- A 38 kg battery slides out of a vehicle's side on two telescopic slides. This part carries one slide off the bay's wall, in line with the opening.
- Along the slide, measured outward from the vehicle's middle: the slide runs from 76 to 496 mm and is 53 mm high.
- The slide's back stands 15 mm off the bay's wall, which is 6 mm aluminium sheet.
- M6 screws come from outside through the wall at 120, 390 and 460 mm, on the slide's centreline, into threads in the slide.
- The drawer opens by 470 mm, so the load then hangs well outside the bay.
- Vertical shocks reach 4 g with the drawer shut.
- 100 needed a year.

The slide needs a straight, continuous seat 15 mm off the wall. Three loose spacers would give the right distance, but someone would have to hold them in a deep bay while the screws go in. One bar, welded to the wall before the drawer is fitted, avoids that.

Its outline is cut by laser from 15 mm 5052-H32 plate, so the plate's thickness sets the gap and no face needs milling. The length of 420 mm backs the whole slide. The height is 30 mm against the slide's 53, which leaves 11.5 mm above and below for the weld beads, hidden behind the slide.

Three 6.6 mm holes let the M6 screws pass through to the slide's own threads. They are drilled, because a laser leaves holes narrower than half the plate's thickness rough and tapered. Two of them lie close to the opening, where the open drawer pulls hardest. Corners have a 3 mm radius.

The model, in build123d:

```python
"""Drawer guide. Welded to a bulkhead, it holds a slide in line with the opening."""

from build123d import *

CLEAR = {3: 3.4, 4: 4.5, 5: 5.5, 6: 6.6, 8: 9, 10: 11, 12: 13, 20: 20.5, 32: 32.5}
HULL_T = 6
BAY_Y = 180
TRAY_X = (76, 498)
TRAY_Y = 140
SLIDE = (420, 53, 19)
GUIDE_H = 30
SLIDE_SCREW_XS = (120, 390, 460)


def polygon(points, r=0):
    """A face that looks along +z, with corners of radius r."""
    face = Face(Wire.make_polygon(points))
    face = face.fillet_2d(r, face.vertices()) if r else face
    return face if face.normal_at().Z > 0 else -face


def outline(points, r=0):
    add(polygon(points, r))


def span(x0, x1, y0, y1):
    return [(x0, y0), (x1, y0), (x1, y1), (x0, y1)]


def holes(d, points):
    with Locations(*points):
        Circle(d / 2, mode=Mode.SUBTRACT)


GUIDE_T = BAY_Y - HULL_T - TRAY_Y - SLIDE[2]

with BuildPart() as p:
    with BuildSketch():
        outline(span(TRAY_X[0], TRAY_X[0] + SLIDE[0], -GUIDE_H / 2, GUIDE_H / 2), 3)
        holes(CLEAR[6], [(x, 0) for x in SLIDE_SCREW_XS])
    extrude(amount=GUIDE_T)

result = p.part
```
